- The vacuum wall round a bellows, where a valve's drive housing meets its bonnet. It also lines the two up.
- Datum: the joint between housing and bonnet, heights up into the bonnet.
- Housing: bore 34.1, down to −35.5.
- Bonnet: recess 43.4 up to 3, then 39.2 up to 4.5 for an O-ring of 34 x 2, then a 34.2 bore.
- Bellows: 28 outside, moving, must not touch.
- Its end ring: stainless steel, 33.5 rim with its face at −33.25, and a centring step 31.46 across and 0.5 high. The joint must be vacuum-tight and permanent.
- Vacuum inside, air at 1 bar outside; 1e-9 mbar; baked at 120 °C.
- 800 a year.

A flange of 43 x 3 mm fills the bonnet's recess, so the screws clamp it metal to metal. The O-ring above it is squeezed from 2 to 1.5 mm, 25%.

The cup is turned from 316L, which welds cleanly to the end ring. Its 31.5 mm bore leaves the bellows 1.75 mm all round. The tube below is 33.5 mm outside, a 1 mm wall. The outer air puts only about 1.7 MPa of hoop stress on it (0.1 MPa × 16.75/1.0), so the wall is sized for turning and for a butt weld right through.

Centring is done by two short bands of 34 mm: the top 4 mm in the housing's bore and a spigot rising 3.5 mm above the flange into the bonnet's. The spigot also supports the O-ring from inside. Below the band the tube keeps 0.3 mm off the housing, which is room for the weld bead.

The model, in CadQuery:

```python
"""Bellows cup."""

import cadquery as cq

END_RING_RIM = 1.25
CUP_OD, CUP_ID, CUP_DROP, CUP_FLANGE, CUP_FLANGE_T, CUP_LIP = 34, 31.5, 34.5, 43, 3, 3.5
CUP_TUBE, CUP_BAND = 33.5, 4  # room for the end ring's weld under the centring band
CUP_FOOT = END_RING_RIM - CUP_DROP
CUP = [(CUP_TUBE, CUP_FOOT), (CUP_TUBE, -CUP_BAND - 1), (CUP_OD, -CUP_BAND), (CUP_OD, 0), (CUP_FLANGE, 0),
       (CUP_FLANGE, CUP_FLANGE_T)]
CUP_SPIGOT = [(CUP_OD, CUP_FLANGE_T), (CUP_OD, CUP_FLANGE_T + CUP_LIP)]
profile = [(CUP_ID, CUP_FOOT), *CUP, *CUP_SPIGOT, (CUP_ID, CUP_FLANGE_T + CUP_LIP)]

result = (
    cq.Workplane("XZ")
    .polyline([(d / 2, z) for d, z in profile])
    .close()
    .revolve(360, (0, 0, 0), (0, 1, 0))
)
```
